Where a drone's arm tube enters the motor pod, water must get neither into the pod nor down the tube. Please design the seal round the leads.

Datum: the tube's end, on its axis; x points into the pod, y across, z up.
- Tube: 28 mm bore, ending at x = 0.
- Pod: two halves, closed from above and below, form a throat of 18 mm bore. It begins at x = 0.4 and is about 2 mm long. The halves stay 1 mm apart, and a strip of squeezed foam in that gap ends against your part.
- Leads: two of 4.2 mm at y = ±2.8, z = -2, and one of 2 mm at y = 6.3, z = 2.

The pod gets warm from the electronics, and is hosed down with spray residue on it. Nothing pulls on the leads in flight. Yearly quantity: 24,000.

The seal has two bores to fill, so it is a stepped plug: a foot for the tube and a neck for the throat.

Both are 0.6 mm larger than their bores, 28.6 and 18.6 mm. That is enough squeeze to seal and to press on the ends of the foam, and little enough to push in by hand. The foot goes 2.5 mm into the tube, with a bevelled edge to start it. Since it is wider than the throat, it can't be drawn into the pod. The neck is 3.5 mm long and fills the throat.

The three holes have the leads' own diameters and places, so the leads enter the pod without a bend.

Silicone stays soft in the pod's warmth. The plug is transfer-moulded and parted at the step, where a trace of flash lies between the two sealing faces and not on them.

The part in build123d (millimetres):

```python
"""Pod bung. z = 0 is the tube's end; here z points into the pod (the brief's x), y across and x down. Its foot is pressed into the tube, and the pod's halves close on its neck."""

from build123d import *

ARM_LEAD = 4.2
THROTTLE_LEAD = 2
OUTER_D = 30
TUBE_WALL = 1
POD_MOUTH, POD_LANES, SEAL_SQUEEZE = 18, [(2.8, -2), (-2.8, -2), (6.3, 2)], 0.6   # a bung shuts tube and pod round the arm's leads


def turned(profile):
    """A profile of (r, z) revolved about z."""
    with BuildPart() as part:
        with BuildSketch(Plane.XZ):
            with BuildLine():
                Polyline(*profile, close=True)
            make_face()
        revolve(axis=Axis.Z)
    return part.part


foot, neck = (OUTER_D - 2 * TUBE_WALL + SEAL_SQUEEZE) / 2, (POD_MOUTH + SEAL_SQUEEZE) / 2
with BuildPart() as bung:
    add(turned([(0, -2.5), (foot - 0.6, -2.5), (foot, -1.8), (foot, 0), (neck, 0), (neck, 3.5), (0, 3.5)]))
    for (y, z), d in zip(POD_LANES, (ARM_LEAD, ARM_LEAD, THROTTLE_LEAD)):
        with Locations((-z, y)):
            Hole(d / 2)

result = bung.part
```
